An encoder's glass disc has to be carried on the rear end of a motor shaft that turns at up to 5000 rpm. Heights are from the shaft's end face, positive outward.

The shaft's end is 7.97 mm in diameter down to a 10 mm shoulder at -6.8, with an M3 thread 7 mm deep. The disc is 33 mm across and 1 mm thick, with a 10 mm bore, and its inner face must lie at -1.0. Its tracks begin at radius 12.5 and must stay clear. They have to run true to the shaft's bearings within 0.005 mm, closer than a turned part can promise, so the disc is positioned after this part is fastened.

Fixed parts nearby: a 13 mm bore from -4 inward, stops from radius 7.9 outward up to -3.2, and a circuit board at +8. 50,000 a year.

The hub needn't be true to 0.005 mm; it has to let the disc be made so. Its boss is 9.8 mm in the disc's 10 mm bore, so the disc can be nudged 0.1 mm any way on the turning shaft and then bonded. An 18 mm flange gives a bonding face of about 176 mm² and ends well inside the tracks.

I turn it from brass bar, C360, which cuts cleanly and needs no coating.

The 8 mm bore fits the shaft with 0.03 mm of play and ends in a step that seats on the shaft's end face. The disc's height therefore depends on one 1.0 mm dimension. The hub's inner end stops 0.5 mm short of the shoulder, so it can't seat there first.

One M3 screw passes through a 3.4 mm hole in the 3 mm end. The body is 12 mm, clear of the fixed bore by 0.5 mm, and the flange is 1.5 mm thick, which keeps it 0.7 above the stops.

The model, in CadQuery:

```python
"""Disc hub. It is drawn against the shaft's end before it gets its disc. The boss leaves the disc room to be nudged true to the bearings' axis.

The shaft's end face, from which the brief counts, is at z = 104 here; +z is outward."""

import cadquery as cq

TIE_HOLE = 3.4
LEAD_IN = 0.4
Z_DECK = 98
TAIL_D = 8
Z_SHAFT_END = 104
BASE_T = 2
DISC_BORE = 10
HUB_D, HUB_FLANGE_D, Z_HUB, Z_HUB_END, DISC_PLAY = 12, 18, 97.7, 107, 0.2
DETECTOR_T = 0.8
SENSOR_H, OPTIC_GAP = 0.9, 1.3
Z_BASE_TOP = Z_DECK + BASE_T
Z_DISC = Z_BASE_TOP + DETECTOR_T + SENSOR_H + OPTIC_GAP


def section(points):
    """A half section (radius, z), to revolve about the axis."""
    return cq.Workplane("XZ").polyline(points).close()


body, flange, boss, bore = HUB_D / 2, HUB_FLANGE_D / 2, (DISC_BORE - DISC_PLAY) / 2, TAIL_D / 2
result = section([
    (bore + LEAD_IN, Z_HUB), (body, Z_HUB), (body, Z_DISC - 1.5), (flange, Z_DISC - 1.5), (flange, Z_DISC), (boss, Z_DISC), (boss, Z_HUB_END - LEAD_IN),
    (boss - LEAD_IN, Z_HUB_END), (TIE_HOLE / 2, Z_HUB_END), (TIE_HOLE / 2, Z_SHAFT_END), (bore, Z_SHAFT_END), (bore, Z_HUB + LEAD_IN),  # 8 H7
]).revolve(360, (0, 0, 0), (0, 1, 0))
```
